This base holds a valve positioner's parts and joins its air lines. Origin: the feedback shaft's axis, on the mounting bracket's face; x toward the air fittings, which is left as seen from the cover, y up, z away from the bracket, in mm. These axes are left-handed.

- Bracket: M6 screws at (77, ±24).
- Shaft: 11.94 across, O-ring at z 12, held between a shoulder at z 4.8 and a clip at 19.2.
- Circuit board: 70 by 68, centred on (1, −23.5), at z 26.5; M3 screws at ±30, ±29 from its centre.
- Cover: at z 37, 132 by 130, centred on (21, −24); M5 screws at ±40, ±44 from there.
- Spool valve: also at z 37. Ports at x 63, y 2, −24 and −50, exhaust at y −37; M4 screws at (54.5, −11) and (71.5, −37).
- Fittings: three 1/4 NPT facing x, level with the ports; a 1/8 NPT silencer facing the bracket; an M12 cable gland at y −75.

Air 6 bar; outdoors; 600 a year.

The base is both a case and a manifold, so I cast it in A356 aluminium, machine the working faces and paint it. Drilled passages replace loose tubes inside.

It is a tray 30 mm deep with 5 mm walls and 1.2 to 1.5 degrees of draft. The side toward the fittings stays solid beside the air ports. There, 7 mm holes from the three threads meet 7 mm holes from the spool valve's face. The exhaust goes straight through to the silencer's thread. Below the block the tray is open to the wall, for the cable.

The shaft runs in a 12 mm bore through a boss 14 mm long, which leaves it 0.4 of end play. A 30 degree cone at the mouth eases the O-ring in.

Two feet stand 7 mm proud at the bracket's screws, so the broad face behind them can stay as cast; some smaller pads have the same height. Posts in the tray carry the board at its height, and two more take the cover's screws on the side away from the fittings.

The model, in CadQuery:

```python
"""Positioner base.

Here z starts at the broad face behind the feet and runs toward the bracket, so the brief's z is 7 - z.
x and y are the brief's; seen from the cover, with y up, x points left.
"""

from math import radians, tan
import cadquery as cq

DRAFT = 1.2
NPT_14, NPT_18 = (13.5, 1.411), (10.15, 0.941)  # ASME B1.20.1 taper taps, run in to the L1 gauge: diameters one turn inside the mouth
FOOT_H = 7
CASE = (132, 130)
CASE_AT = (21, -24)
CASE_D = 30
CASE_R = 4
CASE_WALL = 5
SHAFT_D = 12
SHAFT_BOSS = (-12, 2)
BOARD_Z = -19.5
LID_SCREWS = [(CASE_AT[0] + x, CASE_AT[1] + y) for x in (-40, 40) for y in (-44, 44)]
BOARD_AT = (1, -23.5)
BOARD_SCREWS = [(BOARD_AT[0] + x, BOARD_AT[1] + y) for x in (-30, 30) for y in (-29, 29)]
PORTS, PORT_Z = (2, -24, -50), -16  # over the piston, supply, under the piston
SPOOL_X, EXHAUST, SPOOL_SCREWS = 63, -37, [(54.5, -11), (71.5, -37)]
CASE_SIDE, GLAND_AT = CASE_AT[0] + CASE[0] / 2 - 1, -75
CHANNEL_SCREWS = [(77, -24), (77, 24)]
SHAFT_LEAD = (1, 30)  # length and angle of the base's lead-in for the shaft seal
AIR_D = 7
PITCH = {3: 0.5, 4: 0.7, 5: 0.8, 6: 1, 8: 1.25, 10: 1.5, 12: 1.75, 16: 2, 20: 2.5}
PIPE_DRILL = {NPT_14[0]: 11.5, NPT_18[0]: 8.7}  # the threads' taper of 1 in 16 is not drawn


def hole(body, face, places, d, depth=None):
    return body.copyWorkplane(face).pushPoints(places).hole(d, depth)


def lead_in(d, length, angle):
    """A cone in the mouth of a bore, which eases an O-ring in."""
    return cq.Solid.makeCone(d / 2, d / 2 + length * tan(radians(angle)), length)


def tap_drill(d, pitch=None):
    core = d - (pitch or PITCH[d])
    if d in PIPE_DRILL:
        return PIPE_DRILL[d]
    return round(core + 0.001, 1) if core <= 13 else round(core * 2) / 2


def tapped(body, face, places, d, depth, pitch=None):
    """A blind thread, drilled two pitches deeper."""
    body = hole(body, face, places, d, depth)
    return hole(body, face, places, tap_drill(d, pitch), depth + 2 * (pitch or PITCH[d]))


def level(z):
    """A face that looks toward the bracket."""
    return cq.Workplane("XY", origin=(0, 0, z))


def under(z):
    """A face that looks toward the cover."""
    return cq.Workplane(cq.Plane((0, 0, z), (1, 0, 0), (0, 0, -1)))


PORT_FACE = cq.Workplane("YZ", origin=(CASE_SIDE, 0, PORT_Z))


def case_casting():
    outline = cq.Sketch().rect(*CASE).vertices().fillet(CASE_R)
    base = (
        cq.Workplane("XY", origin=(CASE_AT[0], CASE_AT[1], 0))
        .placeSketch(outline)
        .extrude(-CASE_D, taper=DRAFT)
    )

    # the cavity goes round the block of the ports and the lid screw beside it
    r = CASE_R
    left, right = (CASE_AT[0] + s * (CASE[0] / 2 - CASE_WALL) for s in (-1, 1))
    front, back = (CASE_AT[1] + s * (CASE[1] / 2 - CASE_WALL) for s in (-1, 1))
    block_x, block_y = CASE_SIDE - 39, PORTS[2] - 11
    screw_x, screw_y = LID_SCREWS[2]
    cavity = (
        level(-CASE_D)
        .moveTo(left + r, front)
        .lineTo(right - r, front)
        .tangentArcPoint((r, r))
        .lineTo(right, block_y)
        .lineTo(screw_x + 7, block_y)
        .lineTo(screw_x + 7, screw_y)
        .tangentArcPoint((-14, 0))
        .lineTo(screw_x - 7, block_y)
        .lineTo(block_x + 4, block_y)
        .tangentArcPoint((-4, 4))
        .lineTo(block_x, back)
        .lineTo(left + r, back)
        .tangentArcPoint((-r, -r))
        .lineTo(left, front + r)
        .tangentArcPoint((r, -r))
        .close()
        .extrude(CASE_D - CASE_WALL, taper=1.5)
    )
    base = base.cut(cavity)
    base = base.edges(
        cq.selectors.BoxSelector((-200, -200, -CASE_WALL - 0.1), (200, 200, 0.1 - CASE_WALL))
    ).fillet(2)

    for places, d, z in ((LID_SCREWS[:2], 12, -CASE_D), (BOARD_SCREWS, 8, BOARD_Z), ([(0, 0)], 24, SHAFT_BOSS[0])):
        boss = cq.Solid.makeCone(d / 2, d / 2 + (-2 - z) * tan(radians(1.5)), -2 - z)
        base = base.union(level(z).pushPoints(places).eachpoint(lambda loc: boss.moved(loc), True))

    stops = (
        cq.Workplane("XY")
        .polyline([
            (-34.5, 17.5), (-26, 17.5), (-26, 3), (-22, 3),
            (-22, 35), (-26, 35), (-26, 26.5), (-34.5, 26.5),
        ])
        .close()
        .extrude(FOOT_H, taper=2)
    )
    feet = (
        cq.Workplane("XY")
        .pushPoints([(10, 27), (10, -27)])
        .rect(18, 5)
        .pushPoints([(22, 34), (52, 34)])
        .circle(4.5)
        .pushPoints(CHANNEL_SCREWS)
        .circle(8)
        .extrude(FOOT_H, taper=2)
    )
    shaft_boss = cq.Workplane("XY").circle(14).extrude(SHAFT_BOSS[1], taper=5)
    return base.union(stops).union(stops.mirror("XZ")).union(feet).union(shaft_boss)


base = case_casting()
base = hole(base, level(SHAFT_BOSS[1]), [(0, 0)], SHAFT_D)
base = base.cut(
    cq.Workplane(obj=lead_in(SHAFT_D, *SHAFT_LEAD)).translate((0, 0, SHAFT_BOSS[1] - SHAFT_LEAD[0]))
)
base = tapped(base, level(FOOT_H), CHANNEL_SCREWS, 6, 9)
for places, d, z, depth in ((LID_SCREWS, 5, -CASE_D, 11), (SPOOL_SCREWS, 4, -CASE_D, 11), (BOARD_SCREWS, 3, BOARD_Z, 8)):
    base = tapped(base, under(z), [(x, -y) for x, y in places], d, depth)

# the port face is machined flat
base = base.copyWorkplane(PORT_FACE).rect(2 * CASE[0], 2 * CASE[1]).cutBlind(5)
ports = [(y, 0) for y in PORTS]
base = tapped(base, PORT_FACE, ports, NPT_14[0], 12, NPT_14[1])
base = hole(base, PORT_FACE, ports, AIR_D, CASE_SIDE - SPOOL_X + 4)
base = hole(base, PORT_FACE, [(GLAND_AT, 0)], 12, CASE_WALL + 1)
base = hole(base, under(-CASE_D), [(SPOOL_X, -y) for y in PORTS], AIR_D, CASE_D + PORT_Z)
base = tapped(base, level(0), [(SPOOL_X, EXHAUST)], NPT_18[0], 9, NPT_18[1])
base = hole(base, level(0), [(SPOOL_X, EXHAUST)], AIR_D)

result = base
```
